Where a fixed cable duct enters a robot's swinging lower arm, a lip seal needs the two kept concentric within 0.2 mm, and this part is to do that. It sits behind the seal in the arm's 120 mm bore, in a space 6 mm long that ends at a ledge 3 mm wide, and surrounds a hardened steel ring of 100 mm on the duct; the arm is aluminium. The arm turns 240° about the ring at up to 140°/s, the radial load is at most 50 N, there is grease from the seal, the temperature is 5 to 40 °C, and 300 are needed a year.

Sliding is slow, 0.12 m/s at the 100 mm ring, and the load is light: 50 N over 100 × 5 mm, the width between the chamfers, is 0.10 MPa. Acetal bears that with little grease and doesn't score the surface on which the seal runs. The ring is turned from tube and then slit.

The two fits share the allowed offset. The outside is 119.95 mm in the 120 mm bore, and the inside is 100.20 mm over the 100 mm ring. Together that is 0.25 mm of play across the diameter, or 0.13 mm off centre at these sizes. The rest is for tolerances: a seal bore to H8 can be 0.054 mm wider, and the wall of the ring is held to 9.85 to 9.90 mm, which gives 0.18 mm at most. With an outside of 119.85 mm and an inside of 100.25 mm, the nominal sizes alone would use up the 0.2 mm, and the widest bore would make it 0.23 mm.

By 40 °C acetal grows 0.2 mm more than the aluminium bore, and a closed ring would jam there. This one has a slit 2 mm wide, which closes by less than 1 mm. As the slit lets the ring fit itself to the bore, only the wall needs close limits; for the two diameters ±0.1 mm will do.

Acetal shrinks far more than steel. From 20 to 5 °C the inside loses about 0.17 mm, and some 0.05 mm of play remains. If the inside is at its smallest, it closes on the steel, but the slit then opens, so it doesn't seize. The width of 6 mm fills the space between ledge and seal. Small chamfers help it into the bore.

The part in build123d (millimetres):

```python
"""Shoulder guide ring."""

import math
from build123d import *

LEAD = 0.5
J2_SEAL = (100, 120, 12)
GUIDE_WIDTH, GUIDE_FIT, GUIDE_PLAY = 6, 0.05, 0.2  # the guide ring behind the seal centres the duct's steel ring within 0.2, with its wall held to 9.85 to 9.90
GUIDE_SLIT = 2  # lets the ring close when warm and open when cold
AXES = {"X": Vector(1, 0, 0), "Y": Vector(0, 1, 0), "Z": Vector(0, 0, 1)}


def spot(axis, at, u=0, v=0):
    """The point at a place along an axis; u and v are the other two coordinates, in the order x, y, z."""
    return Vector(*{"X": (at, u, v), "Y": (u, at, v), "Z": (u, v, at)}[axis])


def polygon(points):
    """A face through points (u, v); a third number rounds that corner."""
    with BuildSketch() as sketch:
        with BuildLine():
            Polyline([p[:2] for p in points], close=True)
        make_face()
        for u, v, radius in (p for p in points if len(p) == 3):
            fillet(sketch.vertices().sort_by_distance((u, v, 0))[0], radius)
    return sketch.sketch


def stepped(start, *steps):
    """Profile points of diameters in a row; each step is (diameter, where it ends)."""
    ends = [start, *(end for _, end in steps)]
    return [(d / 2, z) for (d, end), begin in zip(steps, ends) for z in (begin, end)]


def lathe_profile(outside, bore=(), lead=LEAD, sharp_under=0):
    """The closed section of a turned piece, from its outside and bore, with a chamfer at each outer corner that has room for one."""
    bore = list(bore) or [(0, outside[0][1]), (0, outside[-1][1])]
    points = [*outside, *reversed(bore)]
    turn = math.copysign(1, outside[-1][1] - outside[0][1])
    section = []
    for before, here, after in zip([points[-1], *points], points, [*points[1:], points[0]]):
        back, ahead = Vector(*before) - Vector(*here), Vector(*after) - Vector(*here)
        square = abs(back.dot(ahead)) < 1e-9 and ahead.cross(back).Z * turn > 0
        if lead and square and 2 * here[0] > sharp_under and min(back.length, ahead.length) >= 3 * lead:
            section += [tuple(Vector(*here) + leg.normalized() * lead)[:2] for leg in (back, ahead)]
        else:
            section.append(here)
    return section


def guide_profile(seal):
    return lathe_profile(stepped(0, (seal[1] - GUIDE_FIT, GUIDE_WIDTH)), stepped(0, (seal[0] + GUIDE_PLAY, GUIDE_WIDTH)))


axis = "Z"
profile = guide_profile(J2_SEAL)
centre = (0, 0)

origin, radial = spot(axis, 0, *centre), spot(axis, 0, 1, 0)
with BuildPart() as part:
    revolve(Plane(origin, x_dir=radial, z_dir=radial.cross(AXES[axis])) * polygon(profile), Axis(origin, AXES[axis]))
    with Locations(((J2_SEAL[0] + J2_SEAL[1]) / 4, 0, GUIDE_WIDTH / 2)):
        Box(J2_SEAL[1] - J2_SEAL[0], GUIDE_SLIT, 2 * GUIDE_WIDTH, mode=Mode.SUBTRACT)

result = part.part
```
